An antenna panel tilts on two short shafts, one at each end; the yearly need is 80. Each is fixed in an aluminium bracket 12 mm thick, through a 14 mm bore with a recess 19 mm wide and 2 mm deep on the panel's side. The panel then closes that recess. From the bracket's panel-side face, the shaft's two bearings (12 mm bore, 5 mm wide each) begin at 14.7 mm and lie side by side. A cap with an M4 screw clamps their inner rings from the outer end. The shaft carries 165 N across it on landing and 55 N along it in turns, from -55 to +70 C.

Strength is easy here: 165 N, 5 mm out from the shoulder, gives about 5 MPa in a 12 mm journal, even with a thread up its middle. Fit and position decide the shape.

The shaft is pressed into the bracket at 14.04 mm, a 0.04 mm interference. Between aluminium and steel the heat takes back only about 0.004 mm of that. A head 18 mm across and 1.9 mm thick sits in the recess, and once the panel closes it the shaft can't work out either way.

The step from 14 to 12 mm at 14.7 mm is the bearings' shoulder. The journal is 9.7 mm long for 10 mm of bearings, so the cap clamps the rings and never bottoms on the shaft. Its M4 thread is 8 mm deep.

I turn it from stainless 303 bar and grind both seats in one holding, which keeps the journal true to the press fit.

The part in FreeCAD (millimetres):

```python
"""Stub shaft. Pressed through the end bracket up to its head, which is trapped there by the panel."""

import FreeCAD as App
import Part
from FreeCAD import Vector

PITCH = {2: 0.4, 2.5: 0.45, 3: 0.5, 4: 0.7, 5: 0.8, 6: 1}
LEAD_IN = 0.5
NIP = 0.3  # a clamped bearing ring stands so far proud, so that the clamp bears on it alone
DECK_Y = 232
PIVOT_BORE = 12
PIVOT_WIDTH = 5
PIVOT_SEAT = 2 * PIVOT_WIDTH - NIP
STUB_D, STUB_TIGHT, STUB_HEAD, STUB_HEAD_THICK, STUB_THREAD = 14, 0.04, 18, 2, 8
PANEL_LENGTH = 450
BRACKET_LET_IN = 8
BRACKET_X = PANEL_LENGTH / 2 - BRACKET_LET_IN
DOWN = Vector(0, 0, -1)


def drilled(shape, places, d, depth):
    return shape.cut([Part.makeCylinder(d / 2, depth, place, DOWN) for place in places])


def tapped(shape, places, d, depth, pitch=None):
    """A blind thread, and its core hole two pitches further."""
    pitch = pitch or PITCH[d]
    shape = drilled(shape, places, d, depth)
    return drilled(shape, places, round((d - pitch) * 20) / 20, depth + 2 * pitch)


def half_section(points):
    """The half section (radius, z) of a round piece."""
    corners = [Vector(r, 0, z) for r, z in points]
    return Part.Face(Part.makePolygon(corners + corners[:1]))


STUB_SHOULDER = DECK_Y - NIP - BRACKET_X
STUB_LENGTH = STUB_SHOULDER + PIVOT_SEAT


def stub_section(stock=0):
    """With so much grinding stock on both seats."""
    press, journal = (STUB_D + STUB_TIGHT) / 2 + stock, PIVOT_BORE / 2 + stock
    return [(0, 0.1), (STUB_HEAD / 2, 0.1), (STUB_HEAD / 2, STUB_HEAD_THICK), (press, STUB_HEAD_THICK), (press, STUB_SHOULDER - 0.3 - stock), (press - 0.3 - stock, STUB_SHOULDER),
            (journal, STUB_SHOULDER), (journal, STUB_LENGTH - LEAD_IN - stock), (journal - LEAD_IN - stock, STUB_LENGTH), (0, STUB_LENGTH)]


stub = half_section(stub_section()).revolve(Vector(0, 0, 0), Vector(0, 0, 1), 360)
stub = tapped(stub, [Vector(0, 0, STUB_LENGTH)], 4, STUB_THREAD)

result = stub.removeSplitter()
Part.show(result)
```
